A chiller in a machine cabinet needs something under it to catch leaking water and glycol, at least 4 litres of it. Measured from the chiller's centre, its four castors, 40 mm in diameter and 22 mm wide, stand at ±190 mm across and ±165 mm front to back, and carry about 9 kg each. Its underside is 53 mm above the cabinet floor. It is 450 mm wide and 400 mm deep, and its drain cock, 198 mm to the right, reaches 212 mm ahead of the centre. Leaks can also fall from low loops of hose up to 270 mm to the right and 200 mm to the rear, and from a 25 mm drain pipe that ends 40 mm above the floor, 78 mm to the left and 225 mm to the rear. A leak sensor, 36 × 24 × 12 mm, must lie flat at 90 mm right and 220 mm rear. The piece goes in through a door opening 580 mm wide, with the front sill 220 mm ahead of the centre. The sill is no higher than the cabinet floor, and the back of the shut door is 240 mm ahead. Two screw heads, 3 mm high, stand on the floor 211 mm ahead. We need 60 a year.

Glycol creeps through poor seams, so I want one piece without any. Vacuum-formed HDPE gives that, resists the coolant, and needs only one simple tool for 60 trays a year.

The outline is 540 × 510 mm, which passes the 580 mm opening. The tray stands 20 mm to the right and 25 mm to the rear of the chiller's centre, so that its hollow lies under the hose loops and the drain pipe. The hollow is 22.5 mm deep and about 488 × 458 mm at mid-height, so it holds about 5 litres to the brim.

The whole tray is 25 mm high, and its rim stays 15 mm below the pipe's end. The floor is flat, so the castors and the sensor stand level, and the castors press the sheet straight onto the cabinet floor.

All four walls lean out at 45°, so one draft serves the whole tool and the tray releases easily. The bottom edge has a 4 mm inner radius and the corners are 35 mm at the brim and 12.5 mm at the floor, so the sheet doesn't thin sharply there. A 15 mm rim stiffens the edge.

The walls lean so far for the sake of leaks at the chiller's front. The foot has to stay behind the floor screws, and with only 5° of draft the hollow would end 195 mm ahead of the centre, 5 mm short of the case's front and 17 mm short of the drain cock's end. At 45° the front wall passes 14 mm over the screw heads to a brim 215 mm ahead, 3 mm beyond the cock. The rim ends 230 mm ahead, 10 mm short of the shut door. The flat floor still reaches 9 mm beyond the sensor and nearly 10 mm beyond the left castors.

The model, in build123d:

```python
"""Drip tray. Under the chiller and the hoses' lowest loops.

The origin is the middle of the tray's underside, 20 to the right (+x) and 25 to the rear (+y) of the chiller's centre.
"""

from build123d import *

TRAY = (540, 510, 25)
TRAY_T = 2.5
TRAY_RIM = 15
TRAY_CORNER = 35  # at the brim
TRAY_R = 4
TRAY_DRAFT = 45  # the front wall rises over the floor's screws to a brim beyond the drain cock
TRAY_SPREAD = 0.414  # tan(22.5°): grown sideways by this share of the sheet, a 45° wall is as thick as the floor
CUT = Mode.SUBTRACT


def block(xs, ys, zs, mode=Mode.ADD):
    with Locations((min(xs), min(ys), min(zs))):
        Box(*(abs(b - a) for a, b in (xs, ys, zs)), align=(Align.MIN,) * 3, mode=mode)


def span(size, middle=0):
    return middle - size / 2, middle + size / 2


def tray_form(wall=0, margin=0):
    """The tray's hollow, grown by wall, under a plate that reaches margin beyond its rim."""
    long, wide, high = TRAY
    spread = TRAY_SPREAD * wall
    with BuildPart() as form:
        with BuildSketch(Plane.XY.offset(high - wall)):
            RectangleRounded(long + 2 * (spread - TRAY_RIM), wide + 2 * (spread - TRAY_RIM), TRAY_CORNER + spread)
        extrude(amount=TRAY_T - high, taper=TRAY_DRAFT)
        fillet(form.edges().group_by(Axis.Z)[0], TRAY_R + wall)
        block(span(long + 2 * margin), span(wide + 2 * margin), (high - wall, high + TRAY_RIM))
        fillet(form.faces().filter_by(Plane.XY).sort_by(Axis.Z)[1].inner_wires()[0].edges(), TRAY_R + TRAY_T - wall)
    return form.part


with BuildPart() as tray:
    add(tray_form(TRAY_T))
    add(tray_form(), mode=CUT)

result = tray.part
```
